This tray holds the wearer's heel and midfoot in a driven ankle orthosis. From the ankle axis: x forward, y up, z outward.

- Foot: 92 mm wide inside, heel 34 mm behind the axis.
- Outer side: a metal plate, glued in from the foot's side, fills z 46 to 54. It runs from the ankle to a 30 x 28 mm block at x 68, y -34, which passes outward together with a 6 mm skirt below it, down to y -54. Its 24 mm pivot boss ends at z 56.
- Inner side: a pin with a knurled seat, 18 mm across and 8 mm long, and a 24 x 2 mm head toward the foot; the seat ends at z -56, and an 8 mm journal runs on from there toward -z, away from the foot. A 26 x 3 mm foam pad covers the head.
- Instep strap: held to both walls at x 37, y -29, each time by an M4 screw from outside in a sleeve nut from inside, 5.5 mm across and 6 mm long, with a 12 x 1 mm head.
- Below: a steel bracket, top at y -67, from x 46 to 90. Four M4 screws at x 56 and 80, z ±25, have 16 x 3 mm washers flush in the floor.
- Two 2 mm sensor leads run back under the foot: one at z 0, from the heel sensor's socket at x -14, which is 6 mm long, 7 mm wide and reaches 2.2 mm into the floor; the other at z 13, from ahead of the tray.
- Body weight, 735 N, bears as far forward as x 120.
- 3 yearly.

A heel cup with a bed for a metal plate, a pin boss and lead grooves would need a costly mould, so at three a year it is sintered from PA12.

The inner wall is 4 mm thick and thickens to a 34 mm boss, 10 mm deep, for the pin, whose seat is reamed. The outer wall is 10 mm, because it houses the plate: the plate's bed is open to the foot, has 0.2 mm for glue, and keeps a 2 mm skin outside.

The floor is 6 mm at the heel. Ahead of the bracket it is a cantilever: 735 N x 30 mm is 22 N m. Over about 92 mm of width a 6 mm floor would see 40 MPa, too near what printed nylon bears. So it rises to 10 mm between x 58 and 71, then tapers to a 2 mm lip at x 120. The worst stress is then about 18 MPa, in the lip. No holes are drilled in the lip: at the edge of a 4 mm one at x 110, the 17 MPa there would rise about 2.3 times, to 40 MPa: as much as in the 6 mm floor.

Grooves 2.6 mm wide take the leads.

CAD program (CadQuery, mm):

```python
"""Foot tray."""

import math
import cadquery as cq

FOOT_PIN = (68, -4)                 # link pin, from the ankle
ANKLE_H = 75
CLEAR = {3: 3.4, 4: 4.5, 5: 5.5, 6: 6.6}    # ISO 273 medium
POCKET_R = 7
PIN_HEAD_T = 2
ANKLE_SEAT_D = 18
ANKLE_HEAD_D = 24
BRACKET_SCREWS = [(FOOT_PIN[0] + x, z) for x in (-12, 12) for z in (-25, 25)]
LOAD_WASHER = (16, 3)                                                       # under their heads
SIDE_PLATE_T, SIDE_PLATE_EYE_R, SIDE_PLATE_BOSS_D = 8, 13, 24               # in the tray's outer wall
SIDE_PLATE_BLOCK = (30, 28)
SIDE_PLATE_HEEL = 35
SIDE_PLATE_SKIRT, SIDE_PLATE_WAIST_R, SIDE_PLATE_ROOT_R = 6, 30, 5          # below the block, and the radii where arm and block meet
SIDE_PLATE_AT = (FOOT_PIN[0], -34)
SOLE_T, TRAY_HEEL, TRAY_FRONT, TRAY_WALL, TRAY_ROUND, TRAY_BOSS = 5, 40, 120, 4, 13, (34, 10)
TRAY_ROOM, HEEL_ROOM, TRAY_FLOOR, TRAY_COVE, GLUE_GAP = 46, 34, 6, 10, 0.2      # the rooms are inside, from the ankle
TRAY_HALF = TRAY_ROOM + TRAY_BOSS[1]
ARCH_RISE, ARCH_RAMP = 4, (58, 71)                      # the floor thickens from the rear screws to the front ones
OUTSOLE_T = 3
ANKLE_PAD = (26, 3)
INSTEP_AT = (37, -29)
SLEEVE_NUT, SLEEVE_HEAD = (5.5, 6), (12, 1)
TRAY_SIDE = [(-45, 8), (-8, 16), (14, 14), (48, -13), (102, -59), (TRAY_FRONT, -65)]
SOLE_SENSORS = [(8, 0), (172, 13)]
SENSOR_TAIL = 22
SENSOR_SOCKET = (7, 6, 2.5)
LEAD_WAY, LEAD_RAMP = 2.6, 100                          # their leads lie in grooves; the front one climbs into the tray


def polar(r, angle):
    return (r * math.cos(math.radians(angle)), r * math.sin(math.radians(angle)))


def heading(a, b):
    return math.degrees(math.atan2(b[1] - a[1], b[0] - a[0]))


def across(at, d, z, length):
    """A pin across the foot, from z."""
    return cq.Workplane("XY", origin=(at[0], at[1], z)).circle(d / 2).extrude(length)


def upright(points, d, top, depth):
    """Pins that hang down from a level face of the foot."""
    return (
        cq.Workplane("ZX", origin=(0, top, 0))
        .pushPoints([(z, x) for x, z in points])
        .circle(d / 2)
        .extrude(-depth)
    )


FLOOR_Y = -ANKLE_H
SOLE_Y = FLOOR_Y + OUTSOLE_T
TRAY_Y = SOLE_Y + SOLE_T
BED_Y = TRAY_Y + TRAY_FLOOR
ARCH_Y = BED_Y + ARCH_RISE
LIP_ANGLE = -heading(*TRAY_SIDE[-2:])
ARCH_END, LIP_FROM = (TRAY_SIDE[-2][0] + (TRAY_SIDE[-2][1] - y) / math.tan(math.radians(LIP_ANGLE)) for y in (ARCH_Y, BED_Y))
ARCH = [(ARCH_RAMP[0], BED_Y), (ARCH_RAMP[1], ARCH_Y), (ARCH_END, ARCH_Y), (LIP_FROM, BED_Y)]
WASHER_SEATS = [(BRACKET_SCREWS[:2], BED_Y), (BRACKET_SCREWS[2:], ARCH_Y)]
SIDE_PLATE_FACE = TRAY_ROOM + SIDE_PLATE_T
BLOCK_X = SIDE_PLATE_AT[0] - SIDE_PLATE_BLOCK[0] / 2
OPENING_X = BLOCK_X - SIDE_PLATE_ROOT_R / 2


def side_plate_outline():
    low, high, front = SIDE_PLATE_AT[1] - SIDE_PLATE_BLOCK[1] / 2, SIDE_PLATE_AT[1] + SIDE_PLATE_BLOCK[1] / 2, BLOCK_X + SIDE_PLATE_BLOCK[0]
    corners = [(SIDE_PLATE_HEEL, low - SIDE_PLATE_SKIRT), (front, low - SIDE_PLATE_SKIRT), (front, high), (BLOCK_X, high)]
    below, above = (polar(SIDE_PLATE_EYE_R, heading((0, 0), p) + side * math.degrees(math.acos(SIDE_PLATE_EYE_R / math.hypot(*p)))) for p, side in ((corners[0], -1), (corners[-1], 1)))
    outline = (
        cq.Workplane("XY")
        .moveTo(*above)
        .threePointArc((-SIDE_PLATE_EYE_R, 0), below)
        .lineTo(*corners[0])
        .lineTo(*corners[1])
        .lineTo(*corners[2])
        .lineTo(*corners[3])
        .close()
        .val()
    )
    pockets = cq.Workplane(obj=outline).vertices(">X or <Y").vals()
    outline = outline.fillet2D(POCKET_R, pockets)
    waist = cq.Workplane(obj=outline).vertices(cq.selectors.NearestToPointSelector((BLOCK_X, high, 0))).vals()
    return outline.fillet2D(SIDE_PLATE_WAIST_R, waist)


def side_plate_step(gap=0):
    """What is milled off behind the block. The step has a round root."""
    return (
        cq.Workplane("XY")
        .box(100, 2 * ANKLE_H, 30, centered=(False, True, False))
        .edges("|Y")
        .fillet(SIDE_PLATE_ROOT_R)
        .translate((BLOCK_X - gap - 100, 0, SIDE_PLATE_FACE))
    )


def tray_body(sides, heel, floor, radius):
    """The heel cup before its rim is cut: an oval heel, straight sides, a rounded sole."""
    half = (sides[1] - sides[0]) / 2
    return (
        cq.Workplane("ZX", origin=(0, floor, sum(sides) / 2))
        .moveTo(-half, 0)
        .ellipseArc(half, heel, 180, 360)
        .lineTo(half, TRAY_FRONT + 30)
        .lineTo(-half, TRAY_FRONT + 30)
        .close()
        .extrude(100)
        .faces("<Y")
        .edges("not >X")
        .fillet(radius)
    )


def tray_room(grow=0):
    """The arch stays standing in it: when the heel lifts, the wearer's weight rests on the lip, ahead of the bracket."""
    arch = cq.Workplane("XY").polyline(ARCH).close().extrude(TRAY_HALF, both=True)
    return tray_body(
        (-TRAY_ROOM - grow, TRAY_ROOM + grow), HEEL_ROOM + grow, BED_Y - grow, TRAY_COVE + grow
    ).cut(arch.translate((0, -grow, 0)))


SENSOR_SOCKETS = [(x - SENSOR_TAIL, z) for x, z in SOLE_SENSORS]
SOCKET_ROOM = (SENSOR_SOCKET[1] + 2, SENSOR_SOCKET[0] + 1)


def lead_grooves():
    """From the heel sensor's socket, and from the tray's front edge, back along the floor and up behind the heel."""
    grooves = cq.Workplane("XY", origin=(SENSOR_SOCKETS[0][0], BED_Y, SENSOR_SOCKETS[0][1])).box(SOCKET_ROOM[0], 10, SOCKET_ROOM[1])
    for x, z in SENSOR_SOCKETS:
        grooves = grooves.union(cq.Workplane("XY", origin=(x - 125, 0, z)).box(250, 2 * ANKLE_H, LEAD_WAY))
    return grooves.intersect(tray_room(LEAD_WAY - 0.2))


boss_d, boss_t = TRAY_BOSS
bed = (
    cq.Workplane("XY")
    .add(side_plate_outline().offset2D(GLUE_GAP)[0])
    .toPending()
    .extrude(2 * boss_t)
)
plate_room = bed.translate((0, 0, TRAY_HALF - 2 * boss_t)).cut(side_plate_step(GLUE_GAP))

opening = BLOCK_X + SIDE_PLATE_BLOCK[0] + GLUE_GAP - OPENING_X
opening_plane = cq.Workplane("XY", origin=(OPENING_X, SIDE_PLATE_AT[1], 0))
plate_opening = (
    bed.intersect(opening_plane.box(opening, 100, 2 * boss_t, centered=(False, True, False)))
    .union(opening_plane.box(opening, 50, 2 * boss_t, centered=False))
    .translate((0, 0, TRAY_ROOM))
)

rim = (
    cq.Sketch()
    .polygon([*TRAY_SIDE, (TRAY_FRONT, FLOOR_Y), (TRAY_SIDE[0][0], FLOOR_Y), TRAY_SIDE[0]])
    .vertices("not (<X or >X)")
    .fillet(20)
)

tray = (
    tray_body((-TRAY_ROOM - TRAY_WALL, TRAY_HALF), TRAY_HEEL, TRAY_Y, TRAY_ROUND)
    .union(across((0, 0), boss_d, TRAY_HALF, -2 * boss_t))
    .union(across((0, 0), boss_d, -TRAY_HALF, 2 * boss_t))
    .union(across(INSTEP_AT, SLEEVE_HEAD[0], -TRAY_HALF, boss_t))
    .cut(tray_room())
    .intersect(cq.Workplane("XY").placeSketch(rim).extrude(TRAY_HALF + 5, both=True))
    # The side plate's bed, and the openings for its boss and its block
    .cut(plate_room)
    .cut(plate_opening)
    .cut(across((0, 0), SIDE_PLATE_BOSS_D + 2 * GLUE_GAP, TRAY_HALF, -boss_t))
    # The inner pin's seat, below a flat for the pad
    .cut(across((0, 0), ANKLE_PAD[0] + 2 * GLUE_GAP, -TRAY_ROOM, boss_t))
    .cut(across((0, 0), ANKLE_HEAD_D + 0.6, -TRAY_ROOM, -PIN_HEAD_T))
    .cut(across((0, 0), ANKLE_SEAT_D, -TRAY_ROOM, -boss_t))
    .cut(across(INSTEP_AT, CLEAR[4], TRAY_HALF, -boss_t))
    .cut(across(INSTEP_AT, CLEAR[4], -TRAY_HALF, boss_t))
    .cut(across(INSTEP_AT, SLEEVE_NUT[0] + 0.3, -TRAY_ROOM, -SLEEVE_NUT[1]))
)
for screws, y in WASHER_SEATS:
    tray = tray.cut(upright(screws, LOAD_WASHER[0] + 2 * GLUE_GAP, y + ARCH_RISE, ARCH_RISE + LOAD_WASHER[1]))
    tray = tray.cut(upright(screws, CLEAR[4], y, ARCH_Y - TRAY_Y))
tray = tray.cut(lead_grooves()).cut(
    cq.Workplane("XY", origin=(LEAD_RAMP, BED_Y, SOLE_SENSORS[1][1]))
    .box(TRAY_FRONT, 2 * TRAY_FLOOR, LEAD_WAY, centered=(False, True, True))
)

result = tray
```
